When a robot vacuum's fan stops, dust must not fall back out of its bin. This part closes the bin's inlet then, and opens by itself when the fan runs.

- It lies on top of an upright chimney. The opening is 56 x 12.2 mm with 4 mm corners.
- The land round it is about 1.9 mm wide at the rear and sides, and 3.5 mm along the front, where it ends at the bin's upright front wall.
- Above the land, 17 mm are free for its movement.
- The fan can draw up to 20 kPa; on a full bin far less is left, and 1 kPa should still open it wide.
- Dust, hair, grit and now and then a damp crumb.
- 300,000 a year.

A hinge with a pin would clog with hair, so the part is one sheet of rubber that bends. It is stuck down along the front edge, where the land leaves a strip 3.1 mm wide for the adhesive, and it lies 1.2 mm over the land on the other three sides.

The thickness settles how easily it opens. At 0.8 mm, and with a soft grade of about 3 MPa stiffness, bending its free edge up by 80 degrees takes roughly 0.8 kPa on the opening, under the 1 kPa allowed. That counts it as a plate, since so wide a strip is a third stiffer than a narrow one. Its own weight, about a gram, and its springiness lay it flat again. Standing up, it needs about 13 mm of the 17.

NBR stands damp dirt and grit. The outline is a plain rectangle, 58.4 x 16.5 mm with 5 mm corners, so it is cut from strip with a die; a mould would add nothing.

The model, in build123d:

```python
"""Inlet flap. Stuck on along its front edge; the fan's suction lifts it, and it keeps the dust in when the fan stops."""

from build123d import *

INLET = (-28, 28, -2, 12, 4)  # the passage below the chimney: x from and to, y from and to (the front is toward +y), corner; the chimney's opening ends at y = 10.2


class Via(tuple):
    """A point that an arc passes between two corners of an outline."""


def facing_up(wire):
    face = Face(wire)
    return face if face.normal_at().Z > 0 else Face(Wire([e.reversed() for e in wire.order_edges()[::-1]]))


def outline(*points):
    """A flat outline through corners (x, y) or (x, y, radius)."""
    edges, ring = [], [*points, points[0]]
    for k, point in enumerate(points):
        if isinstance(point, Via):
            edges.append(Edge.make_three_point_arc(ring[k - 1][:2], tuple(point), ring[k + 1][:2]))
        elif not isinstance(ring[k + 1], Via):
            edges.append(Edge.make_line(point[:2], ring[k + 1][:2]))
    face = Face(Wire(edges))
    for x, y, radius in (p for p in points if len(p) == 3 and p[2] > 0):
        face = face.fillet_2d(radius, [face.vertices().sort_by_distance((x, y, 0))[0]])
    return facing_up(face.outer_wire())


def oblong(x0, x1, y0, y1, radius=0, grow=0):
    x0, x1, y0, y1, radius = min(x0, x1) - grow, max(x0, x1) + grow, y0 - grow, y1 + grow, radius and radius + grow
    return outline((x0, y0, radius), (x1, y0, radius), (x1, y1, radius), (x0, y1, radius))


def rise(outlines, z0, z1, draft=0, mode=Mode.ADD, on=Plane.XY):
    """Extrudes outlines from z0 to z1 of a plane; with draft they narrow toward z1."""
    faces = [on.location * Pos(0, 0, z0) * (face if z1 > z0 else -face) for face in (outlines if isinstance(outlines, list) else [outlines])]
    return extrude(faces, amount=abs(z1 - z0), taper=draft, mode=mode)


with BuildPart() as flap:
    rise(oblong(INLET[0] - 1.2, INLET[1] + 1.2, INLET[2] - 1.2, INLET[3] + 1.3, 5), 0, 0.8)

result = flap.part
```
